Each iron of a soldering robot floats on a short vertical slide and rests at the bottom on an adjustable stop. This is the stop. Technicians use it to bring two tips to the same height. Datum: top of the fixed ledge on which it rests.

- The floating plate has an M4 thread, 8 mm long, from 4 to 12 mm above the ledge at the middle setting. A thin M4 nut, 2 mm high, locks from above.
- Adjustment: 1 mm up and down, by hand, to about 0.1 mm.
- Load up to 10 N, with a light knock at every joint soldered.
- With the irons raised hard against their end stop, a cover hangs 37 mm above the ledge.
- Flux vapour and warmth from the iron.
- 600 a year.

A setting screw that fingers can turn: a headless M4 stud below and a plain 6 mm grip above, turned in one piece from 303 bar. Stainless resists flux, and 303 threads cleanly.

The stud is 19 mm long. At the middle setting, ledge gap, plate and nut take 14 mm of it. The thread runs 17.5 mm, so the plate can rise another 3.5 mm before the nut runs out of thread. Lowering it only uses less.

M4 has a pitch of 0.7 mm, so a seventh of a turn gives 0.1 mm. The load of 10 N is nothing for the thread; the nut is there against knocks.

The grip is 17 mm long, enough for two fingers above the nut. With the iron raised, the stop stands on the ledge, so its top is at 36 mm whatever the setting, under the cover. Both ends are chamfered: the lower to start the thread, the upper for the fingers.

The model, in CadQuery:

```python
"""Float stop."""

import cadquery as cq

STOP_STUD = 19

# Half section: (radius, z)
profile = [
    (0, 0),
    (3 / 2, 0),
    (4 / 2, 0.5),
    (4 / 2, STOP_STUD),
    (6 / 2, STOP_STUD),
    (6 / 2, 35),
    (4 / 2, 36),
    (0, 36),
]

result = cq.Workplane("XZ").polyline(profile).close().revolve(360, (0, 0), (0, 1))
```
